The main air valve of a pump has a plastic slide, 25 x 22 mm, with a hollow 15 x 16 mm in its underside; it shifts 10 mm, to 5 mm either side of centre. Design the face that it runs on. The face must let the slide open one outer air way to the supply while its hollow joins the other outer way to the exhaust in the middle. Below lies a laser-cut sheet with three 5 x 16 mm openings at -10, 0 and 10 mm along the travel; it isn't flat enough to seal metal to metal, and the three ways must stay apart there. The valve block above has a recess for the part, 44.5 x 26.5 mm and 4 mm deep with 4.2 mm corners, round a 35.6 x 22.4 mm chamber. Air is at up to 6 bar and may be damp, with about 600 shifts a minute. 1,000 are made a year.

Plastic sliding on metal lasts only if the metal is hard, flat and free of rust, so this is 420 stainless, milled, hardened, ground and lapped to 4 mm. At 44 x 26 mm it drops into the recess with 0.5 mm of play and overlaps the chamber all round.

Three slots, 5 x 16 mm, stand over the sheet's openings, with 5 mm of face between them. With the slide 5 mm to one side, its edge just clears one outer slot completely, and the 15 mm hollow spans exactly the other two. The 5 mm rim of the slide seals on the face between.

The underside has a groove round each slot, 1.6 mm deep, for a moulded rubber seal that takes up the sheet's unevenness. A 1 mm wall keeps the seal out of the air way; between slots the two grooves merge into one, 3 mm wide. The grooves are milled before hardening, while the steel is soft.

The part in CadQuery (millimetres):

```python
"""Port plate."""

import cadquery as cq

SQUEEZED = 1.6
SEAL_GROOVE = 2.5
RIB = 1
PLATE_T = 4
SHIFT = 10
CHEST_R = 4.2
PORT_PLATE = (44, 26)
SLOT_W = 5
SLOT_L = 16


def port_slots(height, grow=0):
    slots = cq.Workplane("XY")
    for x in (-SHIFT, 0, SHIFT):
        slot = (
            cq.Workplane("XY", origin=(x, 0, 0))
            .slot2D(SLOT_L + 2 * grow, SLOT_W + 2 * grow, 90)
            .extrude(height)
        )
        slots = slots.union(slot)
    return slots


def band(height):
    """A seal's groove round each opening, with a wall on both sides."""
    return port_slots(height, RIB + SEAL_GROOVE).cut(port_slots(height, RIB))


plate = (
    cq.Workplane("XY")
    .box(*PORT_PLATE, PLATE_T, centered=(True, True, False))
    .edges("|Z")
    .fillet(CHEST_R)
    .cut(port_slots(PLATE_T))
    .cut(band(SQUEEZED))
)

result = plate
```
